The last gear of a reducer sits on the tail of a lead screw and must turn it 3.5 times slower than its pinion. Distances are from the shoulder it seats on.

- Shaft: 5.97 mm, with a 2 mm spring pin, 12 mm long, across it at 6.4 mm. The pin is driven in after the wheel is on.
- Pinion: 12 teeth, module 0.7, 20°, profile shift +0.35, at 18.9 mm centres. Its teeth span -0.7 to 5.8 mm.
- Torque: 0.72 N m at full load, 1.4 N m at stall; about 400 rpm, both directions.
- Room: housing walls 15.7 mm from the axis. Beyond 6.6 mm there is only a 14 mm round recess, which ends at 8.6 mm.
- Runs in grease. 50,000 a year.

A ratio of 3.5 to a 12-tooth pinion means 42 teeth. The pinion's +0.35 shift is matched by -0.35 here, which keeps the centres at 18.9 mm and brings the tip diameter down to 30.3 mm, 0.5 mm clear of the walls.

The teeth are 5.2 mm wide and lie wholly within the pinion's. At full load they carry 0.72 / 0.0147 = 49 N. 42CrMo4 is strong enough for this without hardening after hobbing, as each tooth here meets the pinion only once for every 3.5 turns of it.

A press fit on a 6 mm shaft would make the wheel hard to remove. Instead it slips on, and a slot across its 12 mm hub takes the spring pin, which drives it and keeps it from sliding off. The slot is 2.4 mm wide so that the pin can pass at its free size, before the shaft's hole compresses it. The hub ends at 7.8 mm, inside the recess.

The model, in FreeCAD:

```python
"""Output wheel."""

import math
import FreeCAD as App
import Part
from FreeCAD import Vector

TAIL_D = 6
MODULE = 0.7
OUTPUT_TEETH = 42
SHIFT = 0.35  # plus on the pinion, minus on this wheel
BACKLASH = 0.03  # off the thickness of each tooth
PRESSURE_ANGLE = 20
GEAR_CHAMFER = 0.2
OUTPUT_W = 5.2
OUTPUT_HUB_D, OUTPUT_HUB_L, OUTPUT_SLOT_W = 12, 2.6, 2.4  # the slot passes the spring pin at its free size


def polar(radius, degrees):
    return Vector(radius * math.cos(math.radians(degrees)), radius * math.sin(math.radians(degrees)), 0)


def turned(*points):
    """A half section of (radius, z) points, to revolve about z."""
    corners = [Vector(r, 0, z) for r, z in points]
    return Part.Face(Part.makePolygon(corners + corners[:1]))


def tip_diameter(module, teeth, shift):
    return module * (teeth + 2 + 2 * shift)


def gear_outline(module, teeth, shift):
    """Involute teeth, the first on +x."""
    pressure = math.radians(PRESSURE_ANGLE)
    pitch = module * teeth / 2
    base, tip = pitch * math.cos(pressure), tip_diameter(module, teeth, shift) / 2
    root = tip - 2.25 * module
    thickness = module * (math.pi / 2 + 2 * shift * math.tan(pressure)) - BACKLASH

    def half_angle(radius):
        roll = math.acos(min(base / radius, 1))
        return math.degrees(thickness / (2 * pitch) + math.tan(pressure) - pressure - math.tan(roll) + roll)

    def spline(points):
        curve = Part.BSplineCurve()
        curve.interpolate(points)
        return curve

    start = max(base, root + 0.3 * module)
    radii = [start + (tip - start) * k / 4 for k in range(5)]
    foot = half_angle(start) + math.degrees(0.08 * module / root)
    outline = []
    for k in range(teeth):
        middle, step = 360 * k / teeth, 360 / teeth
        rising, falling = ([polar(r, middle + side * half_angle(r)) for r in radii] for side in (-1, 1))
        outline += [
            Part.LineSegment(polar(root, middle - foot), rising[0]),
            spline(rising),
            Part.Arc(rising[-1], polar(tip, middle), falling[-1]),
            spline(falling[::-1]),
            Part.LineSegment(falling[0], polar(root, middle + foot)),
            Part.Arc(polar(root, middle + foot), polar(root, middle + step / 2), polar(root, middle + step - foot)),
        ]
    return Part.Face(Part.Wire([curve.toShape() for curve in outline]))


def through_bore(diameter, length):
    """The half section of a gear's bore, with a lead-in at each end."""
    radius = diameter / 2
    return turned((0, 0), (radius + GEAR_CHAMFER, 0), (radius, GEAR_CHAMFER), (radius, length - GEAR_CHAMFER), (radius + GEAR_CHAMFER, length), (0, length))


length = OUTPUT_W + OUTPUT_HUB_L
wheel = gear_outline(MODULE, OUTPUT_TEETH, -SHIFT).extrude(Vector(0, 0, OUTPUT_W))
wheel = wheel.fuse(Part.makeCylinder(OUTPUT_HUB_D / 2, length)).removeSplitter()
wheel = wheel.cut(through_bore(TAIL_D, length).revolve(Vector(0, 0, 0), Vector(0, 0, 1), 360))
# the cross pin lies in this slot
slot = Part.makeBox(OUTPUT_SLOT_W, 2 * OUTPUT_HUB_D, OUTPUT_HUB_L, Vector(-OUTPUT_SLOT_W / 2, -OUTPUT_HUB_D, OUTPUT_W))
wheel = wheel.cut(slot).removeSplitter()

result = wheel
Part.show(result)
```
